This piece gathers medium and air from a culture flask's port plate and ends in its screw neck.

- Datum: weld plane z = 0 on the plate's rib, centre of the plate, -y toward the label face. The flask lies on that face in use.
- Polystyrene plate: rib 0.8 mm wide, its inner edge 116.5 × 49.5 mm. Round it stands a lip, 118.9 × 51.9 mm inside, top at z = 0.9, with a 4.6 mm gap at the middle of -y. The plate's baffle is cut to suit this part.
- Cap: 31.8 mm root, 29.5 mm crest, 4.23 mm pitch, two right-hand turns from 2.5 mm below the rim. The bore above its thread narrows to 28.8 mm. Shut, its skirt ends 19.9 mm below the rim, in a recess 33.4 mm across and 2.4 mm high; two opposite nibs there, 16.05 mm from the axis, then stand 15° clockwise of the ±y line, seen from the cap's top, and must click 15° before shut.
- Passes a 12 mm pipette tip. Up to 6 ml of air under the cap must stay there when laid flat.
- 2 kPa; 50 N sideways at the thread. Room: 76 mm above the datum, cap included.
- 300,000 yearly.

Welding to a polystyrene plate settles the material, and the shape is a moulding with two slides for thread and ramp.

The foot stands 0.2 mm inside the lip, with a 4 mm key that lets it in one way round. From a rim 4.2 mm high, a hipped roof rises 9 mm, so air in the upright flask climbs to the neck. A ramp at 35° to the neck's axis leads poured medium toward the label face.

The bore is 26 mm at the mouth. A 1.5 mm dam shuts its rear part from 2 mm behind the axis. Laid flat, the space above that edge is 208 mm² × 33 mm, nearly 7 ml, so the 6 ml of air stays. The opening left is 14.7 mm, which passes the pipette.

The mouth is turned in to 28.4 mm to enter the cap's narrow part. Two lugs peak 16.35 mm from the axis, a 0.3 mm bite on the nibs, with a long slope for closing and a short one for opening. At 50 N on the lowest thread the neck tube sees about 0.5 MPa above the ramp; the thin roof below is to be tested.

The part in build123d (millimetres):

```python
"""Shoulder."""

from math import radians, tan
from build123d import *

width = 120.5
draft = 1
play, floor_play = 0.3, 0.2  # the bevel's rise above the thread; the gap beside and above the plate's lip
fit = 0.05
manifold_d, manifold_r, shell = 53.5, 1, 1.5
weld_h = 0.3
lip_w, lip_h, key_w = 0.8, 1.2, 4  # locates the shoulder from the dry side, one way round only
step_h = lip_h + floor_play - weld_h
rim_t, rim_h, ledge, roof_h = 2, 4.2, 3.5, 9
ridge_angle = 4  # the side facets fall away from a ridge in line with the neck
crown_half, crown_front, crown_back = 9, -2, 13.5
neck_y, neck_d, neck_h, bore_d, bore_draft = 5.5, 29.5, 46.4, 26, 0.5
ramp_d, ramp_angle, ramp_z, ramp_blend, ramp_foot_r = 26, 35, 22.9, 3, 0.6
dam_z, dam_offset = rim_h + roof_h - shell, 2  # keeps the last air in the neck when the flask lies flat
guide_t, guide_l = 1, 6
thread_d, thread_pitch, turns, thread_start = 31.8, 4.23, 2, 2.5  # 33 mm bottle thread, 6 to the inch
thread_l = turns * thread_pitch
thread_depth = (thread_d - neck_d) / 2
liner_t = 2
squeeze = 0.7
mouth_d = 28.4
skirt_bore = 32.1
detent_angle = 15
detent_bite = 0.3
lug_h, lug_peak, lug_rise, lug_drop = 1.6, 0.6, 2, 1  # a nib climbs the long side on closing, and drops down the short one
cap_h = 23.2
cap_top = 2
rim_in_cap = cap_h - cap_top - liner_t + squeeze
UP = (Align.CENTER, Align.CENTER, Align.MIN)


def roof_plan(half, front, back):
    """A level section of the roof, widest on the ridge."""
    a, b = (half - abs(y - neck_y) * tan(radians(ridge_angle)) for y in (front, back))
    return Polygon((a, front), (half, neck_y), (b, back), (-b, back), (-half, neck_y), (-a, front), align=None)


def hood(inset=0, rim_inset=0):
    """Rim, hipped roof and ramp: the shoulder's outside, or, set in by its walls, the room in it."""
    with BuildPart() as body:
        with BuildSketch():
            RectangleRounded(width - 2 * rim_inset, manifold_d - 2 * rim_inset, manifold_r - inset / 3)
        extrude(amount=rim_h - inset, taper=draft)
        with BuildSketch(Plane.XY.offset(rim_h - inset)):
            roof_plan(width / 2 - ledge, ledge - manifold_d / 2, manifold_d / 2 - ledge - inset / 2)
        with BuildSketch(Plane.XY.offset(rim_h + roof_h - inset)):
            roof_plan(crown_half, crown_front, crown_back - inset / 2)
        loft(ruled=True)
        with BuildPart(mode=Mode.PRIVATE) as ramp:
            with BuildSketch(Location((0, neck_y, ramp_z), (-ramp_angle, 0, 0))):
                SlotCenterPoint((0, ramp_d / 2), (0, 0), ramp_d - 2 * inset)
            extrude(amount=-neck_h)
            split(bisect_by=Plane.XY.offset(rim_h - inset))
            split(bisect_by=Plane.XZ.offset(-neck_y))
        add(ramp.part)
    return body.part


def bore():
    """The neck's bore, less the air dam that shuts the rear of its lower end."""
    depth = neck_h - dam_z
    with BuildPart() as room:
        with Locations((0, neck_y, dam_z)):
            Cone(bore_d / 2 - depth * tan(radians(bore_draft)), bore_d / 2, depth, align=UP)
        with Locations((0, neck_y + dam_offset + bore_d / 2, dam_z)):
            Box(bore_d, bore_d, shell, align=UP, mode=Mode.SUBTRACT)
    return room.part


def manifold_room():
    """The room under the dam, less the liquid guide at the ramp's foot."""
    with BuildPart() as room:
        add(hood(shell, rim_t))
        with Locations((0, neck_y)):
            Cone(neck_d / 2 - shell, neck_d / 2 - shell - 2 * dam_z * tan(radians(draft)), dam_z, align=UP)
        with BuildSketch(Plane.XY.offset(step_h)):
            with Locations((0, shell - manifold_d / 2)):
                Rectangle(guide_t, 2 * guide_l)
        extrude(amount=roof_h, taper=-draft, mode=Mode.SUBTRACT)
    return room.part


thread_top = neck_h - thread_start
with BuildPart() as shoulder:
    add(hood())
    split(bisect_by=Plane.XY.offset(step_h))
    with BuildSketch(Plane.XY.offset(step_h)):  # the foot stands inside the plate's lip, its key in the gap
        RectangleRounded(width - 2 * (lip_w + floor_play), manifold_d - 2 * (lip_w + floor_play), manifold_r)
        with Locations((0, (rim_t - manifold_d) / 2 + fit)):
            Rectangle(key_w, rim_t)
    extrude(amount=-step_h, taper=draft)
    with BuildSketch(Plane.XZ.offset(-neck_y)):
        Polygon((0, rim_h), (neck_d / 2, rim_h), (neck_d / 2, thread_top - thread_l - thread_depth), (thread_d / 2, thread_top - thread_l), (thread_d / 2, thread_top),
                (mouth_d / 2, thread_top + play), (mouth_d / 2, neck_h), (0, neck_h), align=None)
    revolve(axis=Axis((0, neck_y, 0), (0, 0, 1)))
    fillet(shoulder.edges().filter_by(GeomType.BSPLINE).sort_by(Axis.Z)[-1], ramp_blend)
    curves = shoulder.edges().filter_by(GeomType.LINE, reverse=True).filter_by_position(Axis.Z, rim_h - shell, rim_h + roof_h)
    fillet([e for e in curves if abs(e.center().X) < ramp_d / 2 and e.center().Y < -neck_y], ramp_foot_r)
    with BuildSketch(Plane.XY.offset(neck_h - rim_in_cap + detent_angle / 360 * thread_pitch)):  # detent lugs, under the cap's skirt
        with Locations((0, neck_y)), PolarLocations(skirt_bore / 2 + detent_bite, 2, 90):
            Polygon((0, 0), (-lug_peak, lug_rise), (-lug_peak - shell, lug_rise), (-lug_peak - shell, -lug_drop), (-lug_peak, -lug_drop), align=None)
    extrude(amount=lug_h)
    add(manifold_room(), mode=Mode.SUBTRACT)
    add(bore(), mode=Mode.SUBTRACT)

result = shoulder.part
```
